- Main fuel tank of a small unmanned helicopter: 20 litres of kerosene to the brim, 16 kg.
- It lies in a bay 397 mm long, 300 mm wide and 193 mm high, between metal plates and bars.
- Eight rubber pads, strips of 200 × 12 mm and 3 mm thick, are all that holds the tank: two under its floor, 240 mm apart, two on its top, and one at each side and each end. Between them, screw heads stand up to 2.2 mm out of the bay's front and side walls.
- The filler is on top, on the centre line, 78 mm behind the bay's front wall. It takes a bought cap with a 40 mm expanding stopper that reaches 10 mm in. The cap also carries pick-up and vent.
- Landings load it to about 4 g.
- 30 a year, with little money for tooling.

The bay has hardly more room than the fuel needs, so the tank has to be a box that fills it. Less the pads, that is 391 × 294 × 187 mm. With 3 mm walls it holds 20 litres to the brim, with no space to spare for expansion.

I have it rotation moulded in PA12. Kerosene doesn't attack it, the piece is hollow without a seam to weld, and the mould is cheap enough for 30 a year. Blow moulding would need a dearer tool. The process wants even walls and round corners, so the box's outer edges have a 12 mm radius.

HDPE is the usual and cheaper choice, but kerosene soaks into it and swells it by up to about 2%. The tank would then grow some 8 mm in length, and the pads leave only 6 mm in all between it and the metal: it would jam in the bay and press on the screw heads. Kerosene hardly swells PA12. The mould is cut larger by the shrinkage of the PA12 grade, so that the tank comes out at the sizes given here. The powder costs several times as much as HDPE, but 30 tanks a year take only some 42 kg of it.

The large flat top and floor would bulge under 16 kg of moving fuel. Two grooves, 5 mm deep, run across each of them as stiffeners and cost only about 0.1 litre. The neck is 50 mm outside and 22 mm high, moulded shut and then opened to 40 mm for the stopper.

The part in CadQuery (millimetres):

```python
"""Tank. 20 litres. Rotation moulded in PA12; the sizes are the finished tank's, and the mould is larger by the shrinkage. x runs aft and z up, with y = 0 on the centre line; the bay's front wall is at x = -293.4, and its floor at z = 335.75."""

import cadquery as cq

SKIN = 1.6
LOWER = ((-960, 424, 16, 425, 0, 35, 429), (-800, 392, 44, 395, 3, 96, 408), (-640, 354, 70, 358, 4, 136, 384), (-480, 325, 98, 329, 4, 162, 358), (-320, 315, 122, 316, 3, 174, 335), (-230, 314, 130, 314, 2, 175, 327),
         (0, 314, 130, 314, 2, 175, 327), (108, 314, 128, 314, 2, 169, 329), (180, 366, 100, 369, 3, 153, 394), (265, 426, 76, 430, 5, 138, 461), (360, 476, 60, 480, 5, 119, 511), (520, 532, 44, 536, 5, 96, 568),
         (750, 570, 30, 573, 4, 69, 596), (1070, 588, 20, 590, 3, 48, 604), (1350, 596, 14, 597, 2, 35, 607), (1660, 609, 6, 610, 1, 15, 614))
KEEL_Z = LOWER[6][1]
CANOPY_SCREW = (-302, 450)
GROMMET_T = 6.5
PLATE = 2.28
BAR = 12.7
PAD = 3
FRAME_Y = 150
BELLY_SPACERS = {"Front spacer": 5, "Rear spacer": 6}
GEAR_BEAM_Z = KEEL_Z + (SKIN + GROMMET_T) / 2 + BELLY_SPACERS["Front spacer"]
FRONT_X = CANOPY_SCREW[0] + BAR / 2
BOX_BEAM_Z = (529, 563)
CROSS_BAR = (110, 430)
TANK_X, TANK_Y, TANK_WALL, TANK_R = (FRONT_X + PLATE + PAD, CROSS_BAR[0] - BAR / 2 - PAD), FRAME_Y - PAD, 3, 12
TANK_Z = (GEAR_BEAM_Z + BAR + PAD, BOX_BEAM_Z[0] - PAD)
NECK_X, NECK_D, NECK_H, NECK_BORE, TANK_RIBS = -215, 50, 22, 40, (-115, -10)


def tank_body(inset):
    neck = (
        cq.Workplane(origin=(NECK_X, 0, TANK_Z[1] - 10))
        .circle(NECK_D / 2 - inset)
        .extrude(NECK_H + 10 - inset)
    )
    ribs = (
        cq.Workplane("XZ")
        .pushPoints([(x, z) for x in TANK_RIBS for z in (TANK_Z[0] - 7, TANK_Z[1] + 7)])
        .circle(12 + inset)
        .extrude(TANK_Y, both=True)
    )
    return (
        cq.Workplane(origin=(sum(TANK_X) / 2, 0, sum(TANK_Z) / 2))
        .box(TANK_X[1] - TANK_X[0] - 2 * inset, 2 * (TANK_Y - inset), TANK_Z[1] - TANK_Z[0] - 2 * inset)
        .edges()
        .fillet(TANK_R - inset)
        .union(neck)
        .edges(cq.selectors.NearestToPointSelector((NECK_X, 0, TANK_Z[1] - inset)))
        .fillet(4 + inset)
        .cut(ribs)
    )


bore = (
    cq.Workplane(origin=(NECK_X, 0, TANK_Z[1] + NECK_H))
    .circle(NECK_BORE / 2)
    .extrude(-2 * TANK_WALL)
)

result = tank_body(0).cut(tank_body(TANK_WALL)).cut(bore)
```
